Rattle is the enemy here: a clamp's wooden jaw is tied to its 4 mm pivot screw by a steel strap, and this part must push the jaw away from the screw, so that the strap stays tight. The jaw's flat inner face lies 5.3 mm from the screw's axis and has two holes, 2 mm in diameter and 3 mm deep, 16 mm apart along the screw and 5.35 mm to one side of it. The straps leave 30.3 mm free along the screw. An identical part on the other jaw faces this one across the middle plane, and the two must not touch while each jaw rocks 4.1° either way. On the side away from the holes a wedge's nose, 5 mm thick at its tip and widening 18° a side, may come right up to the screw. Friction may cost 5 N at the jaw's tips, 75 mm away. The clamp is used by sweaty hands; 40,000 a year.

A V spring, folded once from 0.3 mm spring-hard 301 stainless, fits this small gap and resists rust. One leg stands upright over the holes. The other bears on the screw and slopes at 29° down to the jaw's face, which leaves the wedge's nose free.

The screw presses the sloping leg in by 0.2 mm. I estimate a push of 130 to 200 N and a friction of about 2 N at the tips, both to be tested.

The fold stops 0.4 mm short of the middle plane. At 4.1° of rock it still has 0.14 mm, so the two saddles stay apart. Its inside radius is 1.7 mm, over five thicknesses, and it runs across the rolling direction, so that the hard strip does not crack.

Two prongs, blanked in one piece with the leg, are 2.1 mm wide and bite into the 2 mm holes; their tips taper to 1.2 mm to find them. The length of 29 mm clears the straps by about 0.7 mm at each end.

The part in OpenSCAD (millimetres):

```openscad
// Saddle.

$fn = 96;

FACE_GAP = 5.3;           // pivot to the inner face
PRONG_HOLE = 2;
STRAP_W = 11;
BITE = 0.1;               // of the prongs in their holes
SADDLE_T = 0.3;
SADDLE_L = 29;            // along the screw
SADDLE_PRELOAD = 0.2;     // the screw presses its flank in so far
HUMP_R = 2;
HUMP_GAP = 0.4;           // off the middle plane, so that the jaws can rock
PRONG_L = 2.5;
PRONG_TIP = 1.2;
PRONG_PITCH = 16;
SCREW_D = 4;
LEG_Y = -STRAP_W / 2;                        // outside of the saddle's upright leg
PRONG_W = PRONG_HOLE + BITE;
HUMP = [HUMP_GAP + HUMP_R, LEG_Y + HUMP_R];  // centre of its bend
FLANK = atan2(-HUMP.y, HUMP.x)
    - acos((SCREW_D / 2 - SADDLE_PRELOAD + HUMP_R) / norm(HUMP));  // its slope to the jaw's face
FLANK_L = (FACE_GAP - HUMP.x + (HUMP_R - SADDLE_T) * cos(FLANK)) / sin(FLANK);
eps = 0.01;

// the flank's end, on the outside and the inside of the bend
along = [sin(FLANK), cos(FLANK)] * FLANK_L;
outer_end = HUMP + [-cos(FLANK), sin(FLANK)] * HUMP_R + along;
inner_end = HUMP + [-cos(FLANK), sin(FLANK)] * (HUMP_R - SADDLE_T) + along;

// points on an arc about c, both ends included
function arc(c, r, from, to) =
    let (n = ceil(abs(to - from) * $fn / 360))
    [for (i = [0 : n])
        let (a = from + (to - from) * i / n)
        c + r * [cos(a), sin(a)]];

module saddle() {
    linear_extrude(SADDLE_L, center = true)
        polygon(concat(
            [[FACE_GAP, LEG_Y]],
            arc(HUMP, HUMP_R, 270, 180 - FLANK),
            [outer_end, inner_end],
            arc(HUMP, HUMP_R - SADDLE_T, 180 - FLANK, 270),
            [[FACE_GAP, LEG_Y + SADDLE_T]]
        ));
}

chamfer = (PRONG_W - PRONG_TIP) / 2;

module prong() {
    translate([FACE_GAP, LEG_Y, PRONG_PITCH / 2])
        rotate([-90, -90, 0])
            linear_extrude(SADDLE_T)
                polygon([
                    [-PRONG_W / 2, -eps],  // sunk into the leg
                    [PRONG_W / 2, -eps],
                    [PRONG_W / 2, PRONG_L - chamfer],
                    [PRONG_TIP / 2, PRONG_L],
                    [-PRONG_TIP / 2, PRONG_L],
                    [-PRONG_W / 2, PRONG_L - chamfer],
                ]);
}

union() {
    saddle();
    prong();
    mirror([0, 0, 1]) prong();
}
```
